This part receives an RJ45 plug (IEC 60603-7, latch down) and guides eight contact springs. Take the port's centre on the board as datum. The plug enters from 17 mm ahead, pushes with 30 N and pulls with 49 N. The springs, 0.48 mm wide at 1.02 mm pitch, rise from a 12.0 x 4.2 x 2.5 mm insulator that sits on the board 5.55 mm above centre. Their legs run alternately 6.7 and 5.7 mm above centre. They turn 15.2 mm ahead and slope back to tips 6.8 mm ahead, resting 0.45 mm above centre and lifted by up to 1.25 mm. A 3 mm LED sits 10.5 mm up and 11.8 mm ahead, with three leads at 1.27 mm. Ports are 15.5 mm apart in an opening 16.5 mm high. Retaining edges 3.3 mm ahead of the board begin 8.6 mm above and below centre; at each LED the upper one has a gap 6.4 mm wide, which reaches 12.7 mm above centre. The board has 2 mm locating holes, 11 mm apart and 8.2 mm below centre. Solder-wave heat; UL 94 V-0; 480,000 a year.

At 480,000 a year, slides in the mould would be costly, so every room opens to the front or the rear. Cores from both sides pass each other to form the latch catches and the comb, and lean 3 degrees where they shut. PA6 V0 withstands the solder wave and fills the comb's 0.44 mm teeth.

- The mouth is 11.9 x 6.8 mm. Its latch slot narrows from 6.3 to 4.06 mm, which leaves two catches 2.4 mm thick. Their side faces see 49 / (2 x 3.2) = 8 MPa.
- The comb's slots are 0.58 mm wide and 1.95 mm deep, so a tip lifted by 1.25 mm stays inside.
- Flanges 18.6 mm high catch the retaining edges by 0.7 mm.
- A tower carries the LED, and funnels inside it lead the three wires to their holes.
- Two 1.8 mm pegs locate the housing on the board.

The foot is 15.3 mm wide, which leaves 0.2 mm to the next port.

The part in CadQuery (millimetres):

```python
"""Jack housing."""

from math import radians, tan
import cadquery as cq

DRAFT = 0.5
SHUT_OFF = 3
LED_Y = 10.5
JACK_W, JACK_H, JACK_L = 15.3, 16.3, 17  # at its foot; the draft opens the seams
MOUTH_W, MOUTH_H, MOUTH_TOP = 11.9, 6.8, 2.8
LATCH_W, LATCH_H, KEY_W, KEY_H = 6.3, 1.5, 4.06, 2.9
CATCH, CATCH_LEAD, PLUG_ROOM = 2.4, 0.5, 6.7  # a plug has 0.8 of play, in which its latch swings out
PINS, PIN_PITCH = 8, 1.02
NOSE_H, NOSE_L = 2.9, 2.5  # room for the plug's nose
JACK_WALL, FRONT_WALL, ROOF, RAIL = 1.1, 1.5, 0.8, 1
ROOM_W, SPRING_ROOM_W = 12.1, 9.2
COMB_T, COMB_SLOT, COMB_LEAD, COMB_FLOOR, COMB_TOP = 1.6, 0.58, 0.08, 0.45, 2.4  # a plug lifts the tips to 1.7 at most
FOOT_H, FOOT_L = 18.6, 3.3  # flanges, behind the retaining edges
PEG_D, PEG_L, PEG_PITCH, PEG_Y = 1.8, 1.5, 11, -8.2
CARRIER_L, CARRIER_FLOOR, CARRIER_TOP, CARRIER_PLAY = 2.5, 3.4, 7.7, 0.05  # its pocket
HIGH = 6.7
LOW = 5.7
LED_SEAT = 11.8
LEAD_PITCH = 1.27
TOWER_W, TOWER_TOP, GUIDE_W, GUIDE_L, GUIDE_ANGLE = 5.6, 12.1, 1.05, 2.5, 5


def row(count, pitch):
    return [(i - (count - 1) / 2) * pitch for i in range(count)]


PIN_X = row(PINS, PIN_PITCH)
PEG_X = row(2, PEG_PITCH)
LEAD_X = row(3, LEAD_PITCH)
MOUTH_FLOOR, CATCH_Z = MOUTH_TOP - MOUTH_H, JACK_L - CATCH
STOP_Z = CATCH_Z - PLUG_ROOM
RAIL_TOP = MOUTH_TOP + JACK_WALL


def prism(w, y0, y1, z0, z1, x=0, draft=DRAFT):
    """A block w wide from y0 to y1 that narrows by its draft from z0 to z1."""
    if draft < 0:  # drawn from its wide end
        spread = abs(z1 - z0) * tan(radians(-draft))
        return prism(w + 2 * spread, y0 - spread, y1 + spread, z1, z0, x, -draft)
    plane = cq.Plane(origin=(x, (y0 + y1) / 2, z0), xDir=(1, 0, 0), normal=(0, 0, z1 - z0))
    return cq.Workplane(plane).rect(w, y1 - y0).extrude(abs(z1 - z0), taper=draft)


def jack_rooms():
    """What is hollowed out of the jack from behind. The two rooms that open into the mouth lean, because their cores shut on the mouth's."""
    inner, beside, behind = JACK_H / 2 - JACK_WALL, (ROOM_W - LATCH_W) / 2 - FRONT_WALL, STOP_Z - COMB_T
    under, neck = CARRIER_FLOOR - RAIL, SPRING_ROOM_W - 2 * STOP_Z * tan(radians(DRAFT))
    return [
        prism(ROOM_W - 2 * CARRIER_PLAY, RAIL_TOP, JACK_H / 2 - ROOF, 0, JACK_L - FRONT_WALL),  # for the springs' legs
        prism(neck, COMB_TOP, HIGH, STOP_Z, JACK_L - FRONT_WALL, draft=SHUT_OFF),  # for their arms
        prism(neck, COMB_TOP, HIGH, STOP_Z, 0, draft=-DRAFT),  # over the comb
        prism(SPRING_ROOM_W, COMB_FLOOR, LOW, 0, behind),  # for their tips
        prism(ROOM_W, CARRIER_FLOOR, CARRIER_TOP, 0, CARRIER_L + CARRIER_PLAY, draft=0),  # for the carrier
        prism(ROOM_W, COMB_FLOOR - RAIL / 4, under, 0, behind),  # behind the comb
        prism(ROOM_W, -inner, under, 0, STOP_Z - NOSE_L - JACK_WALL),  # behind the plug's stop
        *[prism(beside, -inner + RAIL, COMB_FLOOR, 0, behind, x) for x in row(2, ROOM_W - beside)],  # beside the nose
        prism(ROOM_W, -inner, MOUTH_FLOOR - RAIL, 0, CATCH_Z),  # behind the catches
        prism(LATCH_W, -inner + RAIL, MOUTH_FLOOR, CATCH_Z, 0, draft=-SHUT_OFF),  # for the latch
        *comb_slots(),
    ]


def comb_slots():
    """Deep enough to guide the springs through their whole travel, and flared at the top."""
    flank = [(COMB_SLOT / 2, COMB_FLOOR), (COMB_SLOT / 2, COMB_TOP - 4 * COMB_LEAD), (COMB_SLOT / 2 + COMB_LEAD, COMB_TOP), (COMB_SLOT / 2 + COMB_LEAD, MOUTH_TOP)]
    outline = flank + [(-x, y) for x, y in reversed(flank)]
    slot = cq.Workplane("XY", origin=(0, 0, STOP_Z)).polyline(outline).close().extrude(-COMB_T)
    return [slot.translate((x, 0, 0)) for x in PIN_X]


jack = (
    prism(JACK_W, -JACK_H / 2, JACK_H / 2, 0, JACK_L)
    .union(prism(JACK_W, -FOOT_H / 2, FOOT_H / 2, 0, FOOT_L))
    .union(prism(TOWER_W, HIGH, TOWER_TOP, 0, LED_SEAT))
)

guide = LED_Y - GUIDE_W / 2, LED_Y + GUIDE_W / 2
jack = jack.cut(prism(2 * LEAD_PITCH + GUIDE_W, *guide, GUIDE_L, LED_SEAT, draft=-DRAFT))
for x in LEAD_X:
    jack = jack.cut(prism(GUIDE_W, *guide, GUIDE_L, 0, x, draft=GUIDE_ANGLE))

jack = (
    jack.cut(prism(MOUTH_W, MOUTH_FLOOR, MOUTH_TOP, STOP_Z, JACK_L, draft=-DRAFT))
    .cut(prism(LATCH_W, MOUTH_FLOOR, MOUTH_FLOOR + NOSE_H, STOP_Z, STOP_Z - NOSE_L, draft=0))
    .cut(prism(LATCH_W, MOUTH_FLOOR - LATCH_H, MOUTH_FLOOR, CATCH_Z, JACK_L, draft=0))
    .cut(prism(KEY_W, MOUTH_FLOOR - KEY_H, MOUTH_FLOOR, CATCH_Z, JACK_L, draft=0))
)
catches = jack.edges(">Z").filter(lambda e: abs(e.Center().y - MOUTH_FLOOR + LATCH_H) < 0.01)
jack = catches.chamfer(CATCH_LEAD)

for room in jack_rooms():
    jack = jack.cut(room)

pegs = cq.Workplane("XY").pushPoints([(x, PEG_Y) for x in PEG_X]).circle(PEG_D / 2).extrude(-PEG_L)
jack = jack.union(pegs).edges("<Z").chamfer(PEG_D / 6)

result = jack
```
